A vacuum oven's door hangs in a yoke, hinged at one side and clamped at the other, which presses on the door's middle.

Datum: the hinge axis at the door's mid-height; x toward the clamp, y toward the door, z up.

- Hinge pins: pressed in along z at x 0, 9.03 mm across their knurl, shoulders at z ±152.5
- Door pivots: 8 mm pins along z at x 196; the door's blocks end at z ±139.7, with 3.3 mm needed there for a saddle
- Clamp bolt: along y at x 392, z 0, pulling up to 2.5 kN; a fork plate is welded on to reach it, and its 18 mm washer must stay clear
- Door's face: y 21. The door swivels 2.8° about its pivots.
- Window: x 99 to 293, z -97 to 97, to be left clear
- Spring, 6 mm across and 20 long as fitted, between yoke and door at x 306, z 148

400 a year.

A U of flat bar runs round the window and holds both pivots, and two bends make it. I use S355, 25.4 × 9.53 mm, with the 25.4 mm running toward the door, because that is the way it bends. The outside measures 393 × 305 mm.

The bolt's pull splits between the arms: 1250 N × 196 mm = 245 N·m at each pivot. With the 8.2 mm hole there, stress is about 250 MPa, or 70% of yield at the hardest clamping.

The closed end stops at x 381, clear of the bolt's washer. The bar's rear edge is at y 12.7, which leaves 8.3 mm for the door to swivel in.

The spring is longer than that gap, so it sits in a blind pocket, 6.5 mm wide and 12 deep. The pocket weakens the upper arm, but the moment there is less than half, and the stress again comes to about 250 MPa. Inside bends have a 16 mm radius; the hinge holes are 9 mm for the press fit.

The part in build123d (millimetres):

```python
"""Yoke. Flat bar bent to a U. Origin: the middle of the hinge's axis."""

from build123d import *

POINT = 0.6
CAB_W = 432
OPENING = 352
STILE_X = (CAB_W + OPENING) / 4
BAR_W, YOKE_T, YOKE_R, YOKE_UP, YOKE_TAIL, YOKE_END_X = 25.4, 9.53, 16, 152.5, 12, 185
HINGE_X = -STILE_X
HINGE_PIN_D = 9
PIVOT_BORE = 8.2
YOKE_MID_UP = YOKE_UP - YOKE_T / 2
SPRING_X = 110
SPRING_POCKET_D = 6.5
SPRING_POCKET = 12
UP = (Align.CENTER, Align.CENTER, Align.MIN)
DOWN = (Align.CENTER, Align.CENTER, Align.MAX)
X, Y, Z = Vector(1, 0, 0), Vector(0, 1, 0), Vector(0, 0, 1)


def folded(points, thick, radius):
    """Section of bent stock: one face runs through the points, and the metal lies to its left."""
    path = [Vector(*p) for p in points]
    left = [(b - a).normalized().rotate(Axis.Z, 90) for a, b in zip(path, path[1:])]
    mitres = [left[0], *((a + b) / (1 + a.dot(b)) for a, b in zip(left, left[1:])), left[-1]]
    back = [p + m * thick for p, m in zip(path, mitres)]
    section = Face(Wire.make_polygon(path + back[::-1]))
    for p, q, a, b in zip(path[1:], back[1:], left, left[1:]):
        outer, inner = (p, q) if a.cross(b).Z > 0 else (q, p)
        for corner, r in ((outer, radius + thick), (inner, radius)):
            section = section.fillet_2d(r, [section.vertices().sort_by_distance(corner)[0]])
    return section


def place(x, y, z, z_dir=Z, x_dir=None):
    return Plane((x, y, z), x_dir=x_dir or (Y if z_dir.X else X), z_dir=z_dir).location


end = YOKE_END_X - HINGE_X
section = folded([(-YOKE_TAIL, -YOKE_UP), (end, -YOKE_UP), (end, YOKE_UP), (-YOKE_TAIL, YOKE_UP)], YOKE_T, YOKE_R)
with BuildPart() as yoke:
    extrude(Plane.XZ * section, BAR_W / 2, both=True)
    Hole(HINGE_PIN_D / 2)
    with Locations((-HINGE_X, 0)):
        Hole(PIVOT_BORE / 2)
    with Locations(place(SPRING_X - HINGE_X, BAR_W / 2 - SPRING_POCKET, YOKE_MID_UP, -Y)):
        Cylinder(SPRING_POCKET_D / 2, SPRING_POCKET, align=DOWN, mode=Mode.SUBTRACT)
        Cone(SPRING_POCKET_D / 2, 0, POINT * SPRING_POCKET_D / 2, align=UP, mode=Mode.SUBTRACT)

result = yoke.part
```
